A transport robot ends in a low box full of sensors. This is the box's top. Positions are (right of the centreline, ahead of the rear face).

- Box wall: 3 mm steel, outside 630 mm wide; the two become one painted piece, flush on top.
- Safety scanner, 1.2 kg: passes through at (236, 64), looking out of the corner at 30° to the robot's length. Round nose of 54 mm radius, centred 6 mm behind its axis; flat back 70.5 mm behind the axis. Its steel bracket stands on this part, with its face 72 mm behind the axis.
- Stop button (−268, 75) and antenna (−280, 165): M16 necks.
- Hung below on M4 flat-head screws: (±32, 74), (−62, 74), (−62, 50), (−122, 130), (−122, 36), (80, 46), (116, 46).
- Console ahead: back face at 143 mm, corners cut at 30° from 201 mm out.
- Hull sides: outer faces 492 mm apart, ending 171.5 mm ahead.
- Speakers: 100 mm discs on the hull sides, centred 275 mm ahead.
- Warning lamp: 50 mm across, just under this part on the centreline, its front 8 mm ahead. The rear wall has an opening for it, 52 mm wide and open at the top.
- Each rear corner needs a triangular light opening with 28 mm legs.
- 300 a year.

Every feature is an opening or an edge in one plane, so this is a flat 3 mm S235 sheet cut by laser. Only the countersinks are added. Steel lets the wall and the scanner's bracket be welded on, and the whole box top is coated at once.

The sheet is 624 mm wide and fits between the walls. Eight shallow notches along the rear edge take the stitch welds.

The scanner's opening follows its nose with 2 mm of play, so it can be levelled. Ahead, the edge follows the console's back and cut corners at 0.6 mm and the hull sides at 0.5 mm, and stops short of the speakers.

An M4 flat head nearly fills 3 mm of sheet. I open the hole to 4.8 mm, which makes the cone 2.1 mm deep and leaves a land of 0.9 mm under it. The two M16 necks get 16.2 mm holes. A round notch of 53 mm diameter in the middle of the rear edge continues the wall's opening for the lamp.

Each round hole takes a screw or a neck of the parts above. A spare one would stay open over the electronics and let dust and drips into the box, so there are none.

The model, in build123d:

```python
"""Rear lid.

x runs to the robot's right and y forward from the robot's middle, so the rear face is y = -720; z = 0 is the lid's underside.
"""

from math import cos, radians, sin
from build123d import *

END_Y = 720
BOX_X = 315
SIDES = (-1, 1)
CLEAR = {3: 3.4, 4: 4.5, 5: 5.5, 6: 6.6, 8: 9, 10: 11}
FRAME_T = 4
WALL_IN = 242
WALL_OUT = WALL_IN + FRAME_T
CONSOLE_BACK = -577
FACET_X = 201
FACET_ANGLE = 30
BOX_T = 3
BOX_Z, BOX_START = {1: (31, 96), -1: (26, 109)}, {1: 422, -1: 500}
CORNER_INSET = 10
TOP_WINDOW = [(0, 0, 1), (28, 0, 1), (0, 28, 1)]
STITCH_XS = [60 * k for k in range(-4, 5) if k]
STOP_AT, ANTENNA_AT = {1: (268, 645), -1: (-268, -645)}, {1: (202, 645), -1: (-280, -555)}
STOP_HOLE = 16.2
LAMP_D = 50
LAMP_SCREWS = [(-32, -646), (32, -646)]
SONAR_SCREWS = [(-62, -646), (-62, -670)]
RADIO_SCREWS = [(-122, -590), (-122, -684)]
AMPLIFIER_SCREWS = [(80, -674), (116, -674)]
SCANNER_AT, SCANNER_TURN, SCANNER_Z = (236, 656), 30, {1: 147, -1: 141}
SCANNER_BACK = -72
SCANNER_R = 54
SCANNER_NOSE = -6
UP, DOWN = (Align.CENTER, Align.CENTER, Align.MIN), (Align.CENTER, Align.CENTER, Align.MAX)
Z = Vector(0, 0, 1)


def outline(*corners):
    """A closed outline through corners (u, v) or (u, v, radius)."""
    with BuildSketch() as sketch:
        Polygon(*[c[:2] for c in corners], align=None)
        for u, v, radius in [c for c in corners if len(c) == 3]:
            fillet(sketch.vertices().sort_by_distance((u, v, 0))[0], radius)
    return sketch.sketch


def both_halves(*corners):
    """The corners of one half, and their mirror images across u = 0."""
    return [*corners, *[(-c[0], *c[1:]) for c in reversed(corners)]]


def pointing(point, way):
    """A place at the point, with its z along the way."""
    return Plane(origin=point, z_dir=way).location


def posts(points, way, diameter, length, mode=Mode.ADD):
    with Locations(*[pointing(p, way) for p in points]):
        Cylinder(diameter / 2, length, align=UP, mode=mode)


def holes(points, facing, diameter, depth):
    """Holes into a face that looks along facing."""
    posts(points, -facing, diameter, depth, Mode.SUBTRACT)


def countersunk(points, facing, size, depth):
    """Seats for ISO 10642 heads; M4 gets a wide hole, which leaves a land in 3 mm sheet."""
    head, hole = 2.24 * size, 4.8 if size == 4 else CLEAR[size]
    holes(points, facing, hole, depth)
    with Locations(*[pointing(p, facing) for p in points]):
        Cone(hole / 2, head / 2, (head - hole) / 2, align=DOWN, mode=Mode.SUBTRACT)


def circles(points, diameter):
    """Round holes in the sketch that is being drawn."""
    with Locations(*points):
        Circle(diameter / 2, mode=Mode.SUBTRACT)


def facet_point(along, inward, side=1):
    """A point of the console's cut corner: along it from the crease, and inward from its skin."""
    c, s = cos(radians(FACET_ANGLE)), sin(radians(FACET_ANGLE))
    return side * (FACET_X + along * c - inward * s), CONSOLE_BACK + along * s + inward * c


def scanner_place(end):
    return Pos(-end * SCANNER_AT[0], end * SCANNER_AT[1], SCANNER_Z[end]) * Rot(0, 0, end * 90 + SCANNER_TURN)


def scanner_plan(grow=0, back=SCANNER_BACK):
    """The scanner from above: a round nose, and sides that run back to the bracket's face."""
    with BuildSketch() as plan:
        with Locations((SCANNER_NOSE, 0)):
            Circle(SCANNER_R + grow)
            Rectangle(SCANNER_NOSE - back, 2 * (SCANNER_R + grow), align=(Align.MAX, Align.CENTER))
    return plan.sketch


def top_window_places(end):
    return [Pos(s * (BOX_X - CORNER_INSET), end * (END_Y - CORNER_INSET), BOX_Z[end][1] - BOX_T) * Rot(0, 0, 180 + 45 * (2 - s) * end - 45) for s in SIDES]


def lid(end, inner_edge):
    x, y = BOX_X - BOX_T, END_Y - BOX_T
    with BuildPart() as plate:
        with BuildSketch():
            add(outline(*both_halves((x, end * y, BOX_T), (x, end * BOX_START[end]), *inner_edge)))
            with Locations(*[(u, end * y) for u in STITCH_XS]):  # notches for the stitch welds
                Rectangle(9, 6, mode=Mode.SUBTRACT)
            add(Pos(0, 0, -SCANNER_Z[end]) * scanner_place(end) * scanner_plan(2), mode=Mode.SUBTRACT)
            for place in top_window_places(end):
                add(Pos(0, 0, BOX_T - BOX_Z[end][1]) * place * outline(*TOP_WINDOW), mode=Mode.SUBTRACT)
            circles([STOP_AT[end], ANTENNA_AT[end]], STOP_HOLE)
        extrude(amount=BOX_T)
    return plate.part


edge, bay = WALL_OUT + 0.5, -BOX_START[-1] - 12  # the lid stands back from the speakers
with BuildPart() as rear:
    add(lid(-1, [(285, bay, 10), (edge, bay), (edge, facet_point(52, -0.6)[1]), (FACET_X, CONSOLE_BACK - 0.6)]))
    holes([(0, -END_Y - 5, BOX_T)], Z, LAMP_D + 3, BOX_T)
    countersunk([(*p, BOX_T) for p in LAMP_SCREWS + SONAR_SCREWS + RADIO_SCREWS + AMPLIFIER_SCREWS], Z, 4, BOX_T)

result = rear.part
```
